This is the wearing face of a vacuum gripper for drilled circuit boards. Sizes are in mm from the centre of its foot, with Z toward the board.

- It fits over a plate of 57.6 x 41.1, top at Z 5.1. From this rise 59 air nipples, 4.1 across and 1.85 high, in nine columns at 6.5 and seven rows at 6. Rows lie alternately at X +0.65 and -0.65.
- Four posts take the other places, at X -20.15 and 18.85, Y ±12. Each has a 5 mm waist from Z 5.1 to 6.2 and is 6 mm above it. Screw heads end at Z 10.2 and must never touch the board, even with the face pressed in by 1.
- Hold 43 N in all at 60 kPa. An open cup must not vent others.
- Seal on patches 6 across, and on boards bowed by 0.4.
- Don't charge the board.
- Fit and remove by hand.
- Stay below Z 14.5 and within 66 x 48.
- 1,500 a year, plus spares.

One moulding carries all 59 cups, so a worn face is changed in one pull. It is compression moulded in an antistatic silicone of 50 Shore A, soft enough for the lips to peel out of the mould past their necks.

That silicone keeps charge off the board only if it is earthed, and as drawn it is not: the plate is plastic, and the posts and the base under the foot are anodised, which insulates. So before any is made, the posts' designer is asked to leave them as bare metal, and the base's designer to have its threads, both for the posts' screws and for those from the arm, cut after anodising. The eyes then grip bare waists, and the posts are joined through screws and base to the earthed arm, which must give at most 1 GΩ from any lip to earth.

Each lip is 5 mm across and seals on about 4 mm: 12.6 mm² × 0.06 N/mm² = 0.75 N, or 44 N in all. A neck of about 3 mm lets the lip tilt on a bowed board. The stem below has a 1.25 mm wall and acts as a soft stop. The lips end at Z 12.3, 2.1 mm above the screw heads.

Each cup has its own 3.7 mm socket, stretched over its nipple, so it seals separately. The nipple is wider than the sealed circle, so vacuum holds the cup on harder than the board pulls. Four eyes of 4.8 mm stretch over the posts and button into the waists. The skirt drops over the plate with 0.1 mm of play.

The part in CadQuery (millimetres):

```python
"""Cup pad."""

import cadquery as cq

COLUMNS, ROWS = 9, 7
PITCH, ROW_PITCH, STAGGER = 6.5, 6, 1.3
SCREW_COLUMNS, SCREW_ROWS = (1, 7), (1, 5)
BASE_H = 5.5
CHAMBER_DEPTH = 1.5
STUD_L, STUD_GAP = 8, 1  # reach of the air fitting under the plate, from the gripper's back, and the air's way over it
LEAD_IN = 0.3
GASKET_T = 2
GASKET_SQUEEZE = 0.5
PAD_L, PAD_W, PAD_H, PAD_R, PAD_DRAFT, PAD_EDGE_R = 59.3, 42.8, 7.3, 1.4, 1.5, 0.3
CUP_H = 5
STEM_D, STEM_FOOT_D, STEM_H = 4.7, 4.8, 2.3
NECK_D, NECK_H, NECK_R = 2.7, 3.6, 0.15
LIP_D, LIP_EDGE, LIP_LAND = 5, 0.25, 0.25
MOUTH_D, FUNNEL_DEPTH = 1.7, 1.2
WEB_W, WEB_H = 1.2, 1.5  # ribs from stem to stem
COLLAR_D, COLLAR_BORE, COLLAR_H = 7.8, 6.5, 0.9
STEM_BORE, THROAT_H = 2.2, 3
SKIRT_PLAY = 0.1  # the skirt drops straight over the valve plate
SOCKET_STRETCH, EYE_STRETCH, EYE_LEAD = 0.4, 0.2, 0.6  # sockets seal on the nipples, eyes button into the sleeves' waists, which must be bare metal to earth the pad
PLATE_L = 57.6
PLATE_W = 41.1
PLATE_R = 1
PLATE_WALL = 1.6
NIPPLE_D, NIPPLE_H = 4.1, 1.85  # wider than a lip seals, so the vacuum holds a cup on harder than it holds the work
NIPPLE_LEAD, TIP_D = 0.4, 3.8
SLEEVE_D = 6
WAIST_D, WAIST_H = 5, 1.1
DECK_Z = BASE_H + PAD_H
FLOOR_Z = BASE_H - CHAMBER_DEPTH
PLATE_Z = FLOOR_Z + GASKET_T - GASKET_SQUEEZE
RIM_H = STUD_L + STUD_GAP - PLATE_Z
PLATE_H = RIM_H + PLATE_WALL
DECK = DECK_Z - PLATE_Z - PLATE_H


def grid_place(column, row):
    return ((column - (COLUMNS - 1) / 2) * PITCH + (-1) ** row * STAGGER / 2, (row - (ROWS - 1) / 2) * ROW_PITCH)


SCREWS = [grid_place(c, r) for r in SCREW_ROWS for c in SCREW_COLUMNS]
CUPS = [grid_place(c, r) for r in range(ROWS) for c in range(COLUMNS) if grid_place(c, r) not in SCREWS]


def cup_body():
    """Stem, shoulder, neck and flared lip of one cup, standing on the deck."""
    outline = (
        cq.Workplane("XY")
        .lineTo(STEM_FOOT_D / 2, 0)
        .lineTo(STEM_D / 2, STEM_H)
        .tangentArcPoint((NECK_D / 2, NECK_H), relative=False)
        .lineTo(LIP_D / 2, CUP_H - LIP_EDGE)
        .lineTo(LIP_D / 2, CUP_H)
        .lineTo(0, CUP_H)
        .close()
    )
    profile = (
        cq.Sketch()
        .face(outline.val())
        .vertices(cq.selectors.NearestToPointSelector((NECK_D / 2, NECK_H, 0)))
        .fillet(NECK_R)
    )
    return cq.Workplane("XZ").placeSketch(profile).revolve(360, (0, 0), (0, 1)).val()


def cup_passage():
    """The hollow of one cup: socket for the nipple, stem bore, mouth and funnel."""
    socket_r, roof = (NIPPLE_D - SOCKET_STRETCH) / 2, NIPPLE_H - DECK
    return (
        cq.Workplane("XZ")
        .polyline([
            (0, -DECK), (socket_r + NIPPLE_LEAD, -DECK), (socket_r, NIPPLE_LEAD - DECK), (socket_r, roof - NIPPLE_LEAD),
            ((TIP_D - SOCKET_STRETCH) / 2, roof), (STEM_BORE / 2, roof), (STEM_BORE / 2, STEM_H),
            (MOUTH_D / 2, THROAT_H), (MOUTH_D / 2, CUP_H - FUNNEL_DEPTH), (LIP_D / 2 - LIP_LAND, CUP_H),
            (0, CUP_H),
        ])
        .close()
        .revolve(360, (0, 0), (0, 1))
        .val()
    )


def rounded_rect(length, width, radius):
    return cq.Sketch().rect(length, width).vertices().fillet(radius)


cup, passage = cup_body(), cup_passage()
eye_r = (WAIST_D - EYE_STRETCH) / 2
deck = cq.Workplane("XY", origin=(0, 0, PAD_H))

pad = (
    cq.Workplane("XY")
    .placeSketch(rounded_rect(PAD_L, PAD_W, PAD_R))
    .extrude(PAD_H, taper=PAD_DRAFT)
    .faces(">Z")
    .edges()
    .fillet(PAD_EDGE_R)
)

# room for the valve plate, open below, with a lead-in
room = (
    cq.Workplane("XY")
    .placeSketch(rounded_rect(PLATE_L + 2 * SKIRT_PLAY, PLATE_W + 2 * SKIRT_PLAY, PLATE_R + SKIRT_PLAY))
    .extrude(PAD_H - DECK)
)
mouth_x, mouth_y = PLATE_L / 2 + 2 * SKIRT_PLAY, PLATE_W / 2 + 2 * SKIRT_PLAY
pad = (
    pad.cut(room)
    .faces("<Z")
    .edges(cq.selectors.BoxSelector((-mouth_x, -mouth_y, -1), (mouth_x, mouth_y, 1)))
    .chamfer(LEAD_IN)
)

# a round-topped rib along each row
for row in range(ROWS):
    x, y = grid_place(0, row)
    rib = (
        cq.Workplane("YZ", origin=(x, y, PAD_H))
        .moveTo(-WEB_W / 2, 0)
        .lineTo(WEB_W / 2, 0)
        .lineTo(WEB_W / 2, WEB_H - WEB_W / 2)
        .threePointArc((0, WEB_H), (-WEB_W / 2, WEB_H - WEB_W / 2))
        .close()
        .extrude((COLUMNS - 1) * PITCH)
    )
    pad = pad.union(rib)

# collars round the sleeves, and the eyes that button into their waists
eye_lead = cq.Solid.makeCone(eye_r + EYE_LEAD, eye_r, EYE_LEAD, cq.Vector(0, 0, -DECK))
pad = (
    pad.union(deck.pushPoints(SCREWS).circle(COLLAR_D / 2).extrude(COLLAR_H))
    .cut(deck.pushPoints(SCREWS).circle(COLLAR_BORE / 2).extrude(WEB_H))
    .copyWorkplane(deck)
    .pushPoints(SCREWS)
    .cboreHole(2 * eye_r, SLEEVE_D, DECK - WAIST_H, DECK)
    .cut(deck.pushPoints(SCREWS).eachpoint(lambda loc: eye_lead.moved(loc)))
)

# cups
pad = (
    pad.union(deck.pushPoints(CUPS).eachpoint(lambda loc: cup.moved(loc)))
    .cut(deck.pushPoints(CUPS).eachpoint(lambda loc: passage.moved(loc)))
)

result = pad
```
